Two drives in a mortar-levelling robot, its lift and its turning foot, need a loose middle piece that passes torque between shafts a few tenths of a millimetre out of line, without passing side load. The driver has a 34 mm face with a tongue 7.9 mm wide and 6 mm high across it; 11 mm from that face lies the driven face, with a slot 8 mm wide and 6 mm deep at right angles to the tongue. In the lift, a 14 mm bore runs through the middle of that slot. One of the two sits in a 46 mm bore, torque reaches 40 N m when something jams, and 400 pieces are needed a year.

The piece needs a slot for the driver's tongue and, square to it, a tongue for the driven slot. Each direction of misalignment then has its own slide.

I make the body 10 mm thick, which leaves 0.5 mm of float on each side in the 11 mm gap. The slot is 8 mm wide and 6 mm deep, so 4 mm of solid web remains between its floor and the root of the tongue. The tongue is 7.9 mm wide and 6 mm high, with 0.1 mm of play.

The diameter is 34 mm, the same as the driver. That uses the full length of the tongues and leaves 6 mm all round in the 46 mm bore. The lift's driven slot bears the hardest: its bore leaves flanks only from 5.7 to 16.5 mm off the axis, and the float can take 1 mm of their 6 mm depth. At 40 N m they see 40 / 0.0222 = 1,800 N on 10.8 × 5 mm, about 33 MPa on average, and about 46 MPa at the rim if the pressure grows with the radius.

C45 suits this in grease. The disc is turned from both ends, then the slot and the tongue are milled.

CAD program (CadQuery, mm):

```python
"""Cross disc. It floats, in grease, on the driver's tongue and in the driven slot."""

import cadquery as cq

SIDES = (-1, 1)
LEAD_IN = 0.5  # chamfer on bores, spigots and shaft ends
OUTPUT_D = 34
CROSS_T = 10
TONGUE_W = 8
TONGUE_H = 6
TONGUE_PLAY = 0.1  # comes off each tongue, so that it slides in its slot

disc = cq.Workplane("XY").circle(OUTPUT_D / 2).extrude(CROSS_T + TONGUE_H).edges("%CIRCLE").chamfer(LEAD_IN)

slot = cq.Workplane("XY").rect(2 * OUTPUT_D, TONGUE_W).extrude(TONGUE_H)

tongue_sides = (
    cq.Workplane("XY", origin=(0, 0, CROSS_T))
    .pushPoints([(s * (TONGUE_W - TONGUE_PLAY + OUTPUT_D) / 2, 0) for s in SIDES])
    .rect(OUTPUT_D, 2 * OUTPUT_D)
    .extrude(TONGUE_H)
)

result = disc.cut(slot).cut(tongue_sides)
```
